- Carries the main switch and the charging socket in the side of a robot vacuum.
- Datum: middle of the panel's lower edge, seen from outside.
- Two upright grooves hold its ends, 48.4 mm apart at their foot and 2.3 mm wide there. Their lips leave 42 mm free between them. They are open at the top; a rib of the upper shell comes down to 28.2 mm.
- The shell's window in front is 42 mm wide and 24 mm high.
- Rocker switch: needs an opening of 19.2 x 12.9 mm in a 2 mm wall; bezel 21 x 15 mm, clips 20.2 mm wide behind.
- Socket: M8 thread, 10 mm flange in front, nut 13 mm across flats behind.
- Plugging in pushes with 20 N, a thumb on the switch with 10 N.
- 100,000 a year.

A flat ABS plate, 48 x 28 x 2 mm, slides down into the grooves, and the shell's rib keeps it there with 0.2 mm of play. It needs no screws. The 2 mm suits both the grooves and the switch's clips.

What I can choose is where the two openings go. Both sit 12 mm up, in the middle of the window's height. The switch is centred 7 mm to one side and the socket 12 mm to the other. That leaves 1.4 mm between the switch's clips and the nut's corners, and at least 3 mm from bezel and flange to the window's sides.

The plate rests on the grooves' lips, 42 mm apart, and the plug's 20 N acts 9 mm from one of them: 20 × 9 × 33 / 42 = 141 N·mm. Beside the 8.2 mm hole the section has 13 mm³, so the stress is 11 MPa. Both openings run straight through, so the mould needs no slides.

The model, in CadQuery:

```python
"""Switch panel."""

import cadquery as cq

THIN = 2.0
SEAM = 24  # height of the panel's lower edge above the floor
PORT_HALF = 24
PORT_TOP = 52
ROCKER_AT, JACK_AT = (-7, 12), (12, 12)  # on the switch panel


def port_plate():
    height = PORT_TOP - SEAM
    return (
        cq.Workplane("XY", origin=(0, height / 2, -THIN))
        .rect(2 * PORT_HALF, height)
        .extrude(THIN)
        .edges("|Z")
        .fillet(1)
    )


openings = cq.Workplane("XY", origin=(0, 0, -THIN))
rocker = openings.center(*ROCKER_AT).rect(19.2, 12.9).extrude(THIN)  # rocker opening 19.2 x 12.9
jack = openings.center(*JACK_AT).circle(8.2 / 2).extrude(THIN)  # 5.5 x 2.1 jack, M8

result = port_plate().cut(rocker).cut(jack)
```
